A robot's wrist joint needs a hollow shaft that leads wires through its motor and brings the output's angle back to an encoder behind it. Each arm has three, so 900 a year.

Lengths run from the output end.

- 0 to 7.5: bonded into a 17 mm bore in the output flange.
- Beyond that it runs inside the motor shaft, whose bore is 20 mm and which turns at up to 3030 rpm. The two must not touch.
- 82 to 87: a ball bearing, 17 × 26 × 5, which must be free to slide on the shaft.
- 93.1 to 99.1: a magnetic encoder ring, bore 17.01, held by an M3 set screw.

Push-in bushes for a 15 mm bore protect the wires at both ends. The shaft carries no drive torque, only the drag of bearing and wires. It turns up to 360° either way, dry and enclosed.

Between wires that want a 15 mm bore and a motor shaft with a 20 mm one, there is room for a 19 mm tube. That leaves 0.5 mm all round and a 2 mm wall. I use drawn 304 tube, 99.5 mm long, so only the ends need turning.

The output end is turned to 16.96 mm over 7.5 mm, which leaves a thin gap for the retaining compound. Its shoulder stops against the flange and sets the length.

The far end is turned to 17 mm f6, which is 16.973 to 16.984 mm, from 81.5 mm onward; the program draws the nominal 17 mm. The bearing's bore may be up to 0.008 mm under 17 mm, so a shaft to h7 could bind in it. With f6 it has 0.008 to 0.027 mm of play and slides. One diameter serves both bearing and encoder ring. The step lies 0.5 mm short of the bearing, so the bearing can float when the parts warm up. The wall is 1 mm there, enough for a shaft that carries only drag. The edges at both ends are broken by 0.3 mm.

The part in CadQuery (millimetres):

```python
"""Small output shaft. z = 0 is where the axes of joint and port cross; the output end lies at z = -71.5, the encoder's end at z = 28."""

import cadquery as cq

JOINT_GAP = 0.5  # between two housings that turn on each other
BREAK = 0.3
SLIP = 0.02
TUBE_BEARING = (17, 26, 5)
HUB_TOP = 19.5
WIRE_TUBE, WIRE_BORE, TUBE_END, FLOAT = 19, 15, 32, 0.5  # the support bearing floats on the output shaft

out = 64  # to the output face
bolt = 3  # thread of port and gear screws
socket = 10  # depth of the port's socket
rear = -4  # the motor frame's rear face
web = JOINT_GAP + socket - bolt


def output_shaft():
    """Carries the wires through the motor, and the output's angle back to the encoder."""
    seat, start, step, end = TUBE_BEARING[0] / 2, -out - web, rear + HUB_TOP - TUBE_BEARING[2] - FLOAT, rear + TUBE_END
    return (
        cq.Workplane("XY")
        .workplane(offset=start)
        .circle(seat - SLIP)
        .extrude(web)
        .faces(">Z")
        .workplane()
        .circle(WIRE_TUBE / 2)
        .extrude(step + out)
        .faces(">Z")
        .workplane()
        .circle(seat)
        .extrude(end - step)
        .faces(">Z")
        .workplane()
        .hole(WIRE_BORE)
        .faces("<Z or >Z")
        .edges()
        .chamfer(BREAK)
    )


result = output_shaft()
```
